- Tread of a driven wheel on an indoor robot; 2,000 a year, two per robot.
- Aluminium hub: 115 mm across, 39 mm wide, 0.5 mm chamfers at both rims.
- The axle stands 65 mm above the floor.
- A sheet guard passes 73 mm above the axle. The wheel can rise 5.5 mm with its carrier, which leaves little room over the tread.
- Load: about 204 N standing; peak torque 22 N m.
- Speed up to 3.4 m/s, straight and turning on the spot.
- Smooth concrete with steps to 5 mm. It mustn't creep round the hub.

Axle height fixes the outside at 130 mm, so on a 115 mm hub the tread is 7.5 mm thick. TPU grips and wears well on concrete. It is injected round the primed hub, so there is no separate ring to press on or glue.

The bond carries the torque. At the peak, 22 N m acts at 57.5 mm radius as 383 N. Spread over π x 115 x 38 mm, that is 0.03 MPa, so the hub needs no keys or grooves.

The tread is 38 mm wide and ends where the hub's chamfers begin, which gives the mould clean metal to close on. Its outer edges have a 4 mm radius. They ride up on small steps and scrub less when the robot turns on the spot. About 30 mm of flat tread remains.

The model, in CadQuery:

```python
"""Tyre. The axle lies along z, and z = 0 is the hub's face toward the robot."""

import cadquery as cq

LEAD_IN = 0.5  # chamfer at the hub's rims, where the tread ends
WHEEL_R = 65
TYRE_Y = (183, 222)
HUB_D = 115

HUB_W = TYRE_Y[1] - TYRE_Y[0]

result = (
    cq.Workplane("XY", origin=(0, 0, LEAD_IN))
    .circle(WHEEL_R)
    .extrude(HUB_W - 2 * LEAD_IN)
    .edges("%CIRCLE")
    .fillet(4)
    .faces(">Z")
    .workplane(origin=(0, 0, 0))
    .hole(HUB_D)
)
```
